Heights are in mm from the underside of the fixed neck.

- Job: carry the turning head of a manipulator arm, and pass its compressed air up the middle.
- Bearings: taper rollers set back to back. Upper inner ring: bore 90, top face at 153.5. Lower inner ring: bore 80, from 4.75 to 30.75, set from below by a KM15 nut (M75 x 2) with a tab washer.
- Shaft seal: lip 110, from 156 to 168.
- Head deck: underside at 192, bore 60, eight M16 screws on a 130 circle. A G1/2 fitting enters from above.
- Feed cup: bore 30, from -40 to -22, sealed by two O-rings 26 x 2.5.
- A fixed disc with a 158 hole surrounds the part from 173 to 179.
- Load: 12.3 kN m tilting, 6.3 kN down. Turns by hand.
- 20 a year.

The full moment passes the 90 mm section at the upper bearing's shoulder. With a 19 mm air bore, 12.3 kN m / 71.4 cm3 = 172 N/mm2, before the notch. That calls for quenched and tempered 42CrMo4 and a 2 mm fillet in the shoulder.

The moment fades toward the lower bearing, so the shaft tapers from 90 to 80 between the seats. Both seats are turned in one chucking, which keeps them in line, and are 0.02 over size for a tight fit.

The top flange is 156 across, to pass the disc's hole, and 22 thick, which gives the M16 threads 22 mm of steel. A 10 mm spigot centres the deck, and the G1/2 thread starts in its end.

Below the M75 thread, with its relief and an 8 mm keyway for the washer, a slim tail enters the cup. Its grooves have a 26 mm root, so the 2.5 mm rings are squeezed into 2 mm.

The part in build123d (millimetres):

```python
"""Slew spindle."""

from build123d import *

G12 = 20.96
BREAK = 0.5  # chamfer on turned edges
BLEND = 2  # fillet in a loaded shoulder
PLAY = 0.04
TIGHT = 0.02  # over size on the seats of the taper roller bearings, m6
PILLAR_TOP = 2038
REDUCER_L = 140
FLANGE_D = 266
FLANGE_T = 20
NECK_Z = PILLAR_TOP + REDUCER_L + FLANGE_T
NECK_H = 173
SLEW_UPPER, SLEW_LOWER = (90, 160, 32.5, 26), (80, 140, 28.25, 22)  # 30218 and 30216: bore, outside, width, outer ring
SLEW_UPPER_Z, SLEW_LOWER_Z = 121, 33  # the outer rings' shoulders
SLEW_SEAL = (110, 160, 12)
SLEW_NUT = (75, 98, 13, 2)  # KM15: thread, outside, height, pitch
SPINDLE_FLANGE_D, SPINDLE_FLANGE_Z, SPINDLE_BOLTS, SPINDLE_PILOT, SPINDLE_BORE = 156, 170, 65, 60, 19
SPINDLE_THREAD_Z, TAIL_D, TAIL_Z, TAIL_RINGS = -16, 30, -38, (-32, -25)
DISC_T = 6
CALIPER_THIN = 16
DECK_Z = NECK_Z + NECK_H + DISC_T / 2 + CALIPER_THIN
ELBOW_NUT = (55, 75, 11, 2)
SWIVEL_NUT = (35, 52, 8, 1.5)  # KM7
TAB_WASHERS = {SLEW_NUT: (1.5, 8, 3.5), ELBOW_NUT: (1.25, 8, 2.5), SWIVEL_NUT: (1.25, 6, 2.5)}  # DIN 5406 under each nut: thickness, and the inner tab's width and depth
SLEW_NUT_Z = SLEW_LOWER_Z - SLEW_LOWER[2]
DOWN = (Align.CENTER, Align.CENTER, Align.MAX)


def around(radius, count, z=0, phase=0):
    return [Rot(0, 0, phase + 360 * k / count) * Pos(radius, 0, z) for k in range(count)]


def drilled(d, depth, *places):
    with Locations(*places):
        Cylinder(d / 2, depth, align=DOWN, mode=Mode.SUBTRACT)


def grooved(d, width, *heights):
    """Ring grooves about z, down to that diameter."""
    with Locations(*[(0, 0, z) for z in heights]):
        add(band(d, FLANGE_D + 10, width), mode=Mode.SUBTRACT)


def band(bore, outside, width):
    with BuildPart() as ring:
        Cylinder(outside / 2, width)
        Cylinder(bore / 2, width, mode=Mode.SUBTRACT)
    return ring.part


def stepped(start, outside, inside=(), blends=()):
    """Half the section of a turned piece, its outer edges broken. A step is (diameter, to z), or (diameter, diameter, to z) for a cone; a blend is (z, radius) in a shoulder."""

    def side(steps):
        points, z = [], start
        for step in steps:
            points += [Vector(step[0] / 2, z), Vector(step[-2] / 2, step[-1])]
            z = step[-1]
        return [p for p, q in zip(points, [None] + points) if q is None or (p - q).length > 1e-6]

    loop, points = side(outside) + side(inside or [(0, outside[-1][-1])])[::-1], []
    for before, p, after in zip(loop[-1:] + loop, loop, loop[1:] + loop[:1]):
        a, b = p - before, after - p
        sharp = p.X > 0 and a.normalized().cross(b.normalized()).Z > 0.9 and min(a.length, b.length) > 1.9 * BREAK
        points += [p - a.normalized() * BREAK, p + b.normalized() * BREAK] if sharp else [p]
    with BuildSketch(Plane.XZ) as half:
        Polygon(*points, align=None)
        for z, radius in blends:
            root = min((p for p in side(outside) if p.Y == z), key=lambda p: p.X)
            fillet(half.vertices().sort_by_distance(root)[0], radius)
    return half.sketch


def keyway(nut, start, end):
    """On +x, for the tab washer under a bearing nut."""
    _, width, depth = TAB_WASHERS[nut]
    with BuildPart() as way:
        with BuildSketch(Plane.YZ.offset(nut[0] / 2 - depth - 0.5)):
            with Locations((0, (start + end) / 2)):
                SlotCenterToCenter(abs(end - start), width, rotation=90)
        extrude(amount=2 * depth)
    add(way.part, mode=Mode.SUBTRACT)


top, seat = DECK_Z - NECK_Z, SLEW_NUT_Z + 5
lower, upper = SLEW_LOWER[0] + TIGHT, SLEW_UPPER[0] + TIGHT
with BuildPart() as spindle:
    revolve(stepped(TAIL_Z, [(TAIL_D - 0.1, SPINDLE_THREAD_Z), (SLEW_NUT[0], seat), (lower, SLEW_LOWER_Z + 6), (lower, upper, SLEW_UPPER_Z - 4), (upper, SLEW_UPPER_Z + SLEW_UPPER[2]),
                             (SLEW_SEAL[0], SPINDLE_FLANGE_Z), (SPINDLE_FLANGE_D, top), (SPINDLE_PILOT - PLAY, top + 10)], [(SPINDLE_BORE, top + 10)],
                    blends=[(SLEW_UPPER_Z + SLEW_UPPER[2], BLEND), (SPINDLE_FLANGE_Z, BLEND)]), Axis.Z)
    grooved(SLEW_NUT[0] - 3, 4, seat - 2)  # thread relief
    keyway(SLEW_NUT, SPINDLE_THREAD_Z, SLEW_NUT_Z)
    grooved(TAIL_D - 4, 3.4, *TAIL_RINGS)
    drilled(G12, 14, (0, 0, top + 10))
    drilled(16, top - SPINDLE_FLANGE_Z, *around(SPINDLE_BOLTS, 8, top, 22.5))

result = spindle.part
```
